- The fixed internal gear of a 10:1 planetary stage with a 14-tooth sun; 4,000 needed a year.
- Datum: its seating face in the housing; distances run rearward.
- Planets: three, 56 teeth, module 0.3, 20°, shifted 0.3 modules inward, 17.22 mm across, on a 10.5 mm orbit, from 6.2 to 14.2 mm.
- Housing: 52 mm bore from 0 to 11 mm. Three M3 screws stand 5.8 mm out of its floor on a 46 mm circle, with a 3 mm dowel standing out 3 mm on the same circle, midway between two of them.
- Motor: a 44.98 mm register reaches forward to 14.5 mm and must be centred here; its flange lies at 17 mm.
- The carrier, up to 35 mm across, is already in place with its planets when this part goes on from behind.
- Load: 4.4 N m reaction, 78 N at each planet. Greased, indoors.

A ratio of ten with a 14-tooth sun needs 9 x 14 = 126 teeth. Their roots lie on 38.4 mm, 2.3 mm inside the M3 threads.

I turn the blank from 42CrMo4 tube. The mouth is 39 mm and the register 45 mm, both wider than the roots, so a broach can pull straight through and leave full teeth only from 6 to 14.2 mm. The hollow flanks see about 285 MPa, which the steel takes as sold, at 30 HRC; quenching would distort the teeth by more than their backlash.

The part must find three planets blind, so a cone from 39 down to 37.1 mm leads the teeth in. That 37.1 mm also clears the 35 mm carrier.

Outside it is 51.98 mm, ground for 0.02 mm of play in the housing. The dowel hole is 3.05 mm, loose enough to drop on. The threads are 9 mm deep, and the length of 16.7 mm stops 0.3 mm short of the motor's flange.

The model, in CadQuery:

```python
"""Ring gear. It goes over the planets mouth first; a cone leads its teeth in."""

import math
import cadquery as cq

LEAD_IN = 0.3  # chamfer of seats, spigots and shaft ends
SLIP = 0.02  # play of a spigot, taken off the shaft
TAP_DRILL = {2.5: 2.05, 3: 2.5, 4: 3.3, 5: 4.2}
POINT = 0.5 / math.tan(math.radians(59))  # a drill's point, in diameters
RING_SCREW_CIRCLE, RING_SCREWS = 46, (30, 150, 270)
RING_M = 3
DOWEL_D, DOWEL_L, DOWEL_DEEP, DOWEL_ANGLE = 3, 8, 5, 90  # clocks the ring gear, on the circle of its screws
DOWEL_PLAY, DOWEL_ROOM = 0.05, 1.5  # in the ring gear; under each end
MODULE, PRESSURE_ANGLE = 0.3, 20
SUN_TEETH, PLANET_TEETH = 14, 56
RING_TEETH = SUN_TEETH + 2 * PLANET_TEETH
SHIFT = 0.3  # out on the sun, in on planets and ring
THINNING = 0.03  # of each tooth: with the bushes, 15 arcminutes of play either way at the output
RING_D, RING_L = 52, 16.7
RING_MOUTH_D, RING_TEETH_FROM, RING_TEETH_TO = 39, 6, 14.2
RING_TIP_D = 37.1
REGISTER_D = 45  # centres the motor
RING_TAP, RING_DRILL = 9, 11
RING_DOWEL_DEEP = DOWEL_L - DOWEL_DEEP + DOWEL_ROOM


def polar(radius, angle):
    return radius * math.cos(math.radians(angle)), radius * math.sin(math.radians(angle))


def circle_of(diameter, angles, z=0):
    """Places on a bolt circle."""
    return [(*polar(diameter / 2, a), z) for a in angles]


def half_section(points):
    """A closed profile to revolve, from (diameter, z) corners."""
    return cq.Workplane("XZ").polyline([(d / 2, z) for d, z in points]).close()


def tapped_hole(size, thread, drilled):
    """A blind tapped hole with its countersink; the mouth is on z = 0 and it runs up."""
    drill, mouth = TAP_DRILL[size], size + 2 * LEAD_IN
    corners = [(0, 0), (mouth, 0), (size, (mouth - size) / 2), (size, thread), (drill, thread), (drill, drilled), (0, drilled + POINT * drill)]
    return half_section(corners).revolve()


def involute_flank(teeth, shift, root_r, tip_r, thinning, foot=0.2 * MODULE):
    """(radius, degrees from the tooth's middle) along one flank, from root to tip; the root flares by foot."""
    pressure = math.radians(PRESSURE_ANGLE)
    pitch_r = MODULE * teeth / 2
    base_r = pitch_r * math.cos(pressure)
    half = (MODULE * (math.pi / 2 + 2 * shift * math.tan(pressure)) - thinning) / (2 * pitch_r) + math.tan(pressure) - pressure
    radii = [root_r + (tip_r - root_r) * k / 4 for k in range(5)]
    rolls = [math.acos(min(base_r / r, 1)) for r in radii]
    flank = [(r, math.degrees(half - math.tan(a) + a)) for r, a in zip(radii, rolls)]
    return [(root_r, flank[0][1] + math.degrees(foot / root_r)), *flank[1:]]


def gear_outline(teeth, flank, first=0):
    """Teeth all round, the first one at that angle."""
    (root_r, root), (tip_r, tip), pitch = flank[0], flank[-1], 360 / teeth
    outline = cq.Workplane("XY").moveTo(*polar(root_r, first - root))
    for middle in (first + pitch * k for k in range(teeth)):
        outline = (
            outline
            .spline([polar(r, middle - a) for r, a in flank[1:]], includeCurrent=True)
            .threePointArc(polar(tip_r, middle), polar(tip_r, middle + tip))
            .spline([polar(r, middle + a) for r, a in flank[-2::-1]], includeCurrent=True)
            .threePointArc(polar(root_r, middle + pitch / 2), polar(root_r, middle + pitch - root))
        )
    return outline.close()


RING_GAP_FLANK = involute_flank(RING_TEETH, -SHIFT, RING_TIP_D / 2 - 0.1, MODULE * (RING_TEETH / 2 + 1.25 - SHIFT), -THINNING, 0)
RING_FIRST_GAP = 180 / RING_TEETH


def core_pin(*corners):
    """A hole with flat ends, from its (diameter, z) corners."""
    return half_section([(0, corners[0][1]), *corners, (0, corners[-1][1])]).revolve()


RING_LEAD_FROM = RING_TEETH_FROM - (RING_MOUTH_D - RING_TIP_D) / 2

outside, dowel = RING_D - SLIP, DOWEL_D + DOWEL_PLAY
ring = half_section([
    (RING_MOUTH_D + 2 * LEAD_IN, 0), (outside - 4 * LEAD_IN, 0), (outside, 2 * LEAD_IN), (outside, RING_L - LEAD_IN), (outside - 2 * LEAD_IN, RING_L),
    (REGISTER_D + 2 * LEAD_IN, RING_L), (REGISTER_D, RING_L - LEAD_IN), (REGISTER_D, RING_TEETH_TO), (RING_TIP_D, RING_TEETH_TO),
    (RING_TIP_D, RING_TEETH_FROM), (RING_MOUTH_D, RING_LEAD_FROM), (RING_MOUTH_D, LEAD_IN)]).revolve()
ring = ring.cut(gear_outline(RING_TEETH, RING_GAP_FLANK, RING_FIRST_GAP).extrude(RING_L))
for place in circle_of(RING_SCREW_CIRCLE, RING_SCREWS):
    ring = ring.cut(tapped_hole(RING_M, RING_TAP, RING_DRILL).translate(place))
for place in circle_of(RING_SCREW_CIRCLE, [DOWEL_ANGLE]):
    ring = ring.cut(core_pin((dowel + 2 * LEAD_IN, 0), (dowel, LEAD_IN), (dowel, RING_DOWEL_DEEP)).translate(place))

result = ring
```
